The floor of a quadcopter's body joins four upright plates and carries the landing bar. Dimensions start from the middle of the frame.

The uprights are 2.5 mm thick, with inner faces 10 mm to each side. Between 11.5 and 21.5 mm fore and aft they have slots 3.2 mm high for this part. Beyond 21.5 mm they are whole, and it can only lie between them. Screws can draw them together against it. The same screws hold a 2.5 mm link flat against the outside of the uprights on each side, and its top edge bears on the underside of this part.

The landing bar lies on top, held by M3 screws 23.5 mm to each side. A landing on one foot pulls up with 89 N at one screw and pushes down with 39 N at the other. The boards above need cooling air. It meets grass and dust. 300 a year.

The slots call for 3 mm plate, and I rout it from phenolic laminate.

Up to 21.5 mm fore and aft the plate is 30 mm wide or more and keys into the uprights. Past that a tongue at each end runs on to 27 mm. It is 20.08 mm wide for a 20 mm gap, so the uprights are sprung slightly onto it and the joint has no play. Reliefs of 1.1 mm let the square corners seat.

Two pointed ears carry the landing bar's screws and keep about 3 mm of laminate outside each hole. The 89 N pull acts 7 mm outside the ear's root, where the plate is at least 19 mm wide. The stress is 89 × 7 / (19 × 3² / 6) = 22 MPa. Two 12 x 9 mm windows let air through to the boards. The landing bar is 19 mm wide here and covers 1.5 mm of each, which leaves 12 x 7.5 mm open.

CAD program (CadQuery, mm):

```python
"""Belly plate."""

import cadquery as cq

PLATE_T = 3
M3_CLEAR = 3.2
PINCH = 0.04  # a side plate is sprung so far by what screws draw against it
RELIEF_R = 1.1  # cutter relief in the corners beside a tongue
BODY_W = 20
SIDE_X = BODY_W / 2
BELLY_KEY_Y, BELLY_KEY_X = 21.5, 15
LEG_SCREW_X = 23.5
BELLY_EAR = [(33.5, 0, 5), (16.5, 9.5, 14)]
BELLY_WINDOW = (12, 9, 12.5)  # width, length, place
BELLY_TONGUE_Y = 27  # the link screws draw the side plates tight on a tongue at each end


def about_y(corners):
    return corners + [(-x, y, r) for x, y, r in reversed(corners) if x]


def both_ways(quarter):
    """The whole outline of a quarter that begins on the x axis."""
    rear = about_y(quarter)
    return rear + [(x, -y, r) for x, y, r in reversed(rear) if y]


def at_corner(edge, x, y):
    """Whether an upright edge stands at (x, y) or its mirror images."""
    c = edge.Center()
    return abs(abs(c.x) - x) < 1e-3 and abs(abs(c.y) - y) < 1e-3


tongue_x = SIDE_X + PINCH
quarter = BELLY_EAR + [(BELLY_KEY_X, BELLY_KEY_Y, 1), (tongue_x, BELLY_KEY_Y, 0), (tongue_x, BELLY_TONGUE_Y, 1)]
plate = cq.Workplane("XY").polyline([c[:2] for c in both_ways(quarter)]).close().extrude(PLATE_T)
for x, y, radius in quarter:
    if radius:
        plate = plate.edges("|Z").filter(lambda e: at_corner(e, x, y)).fillet(radius)

windows = (
    cq.Workplane("XY")
    .pushPoints([(0, BELLY_WINDOW[2]), (0, -BELLY_WINDOW[2])])
    .rect(*BELLY_WINDOW[:2])
    .extrude(PLATE_T)
    .edges("|Z")
    .fillet(2.5)
)  # cooling air

result = (
    plate.cut(windows)
    .faces(">Z")
    .workplane(origin=(0, 0, PLATE_T))
    .rarray(2 * tongue_x, 2 * (BELLY_KEY_Y + RELIEF_R), 2, 2)
    .circle(RELIEF_R)
    .cutThruAll()
    .pushPoints([(LEG_SCREW_X, 0), (-LEG_SCREW_X, 0)])
    .hole(M3_CLEAR)
)
```
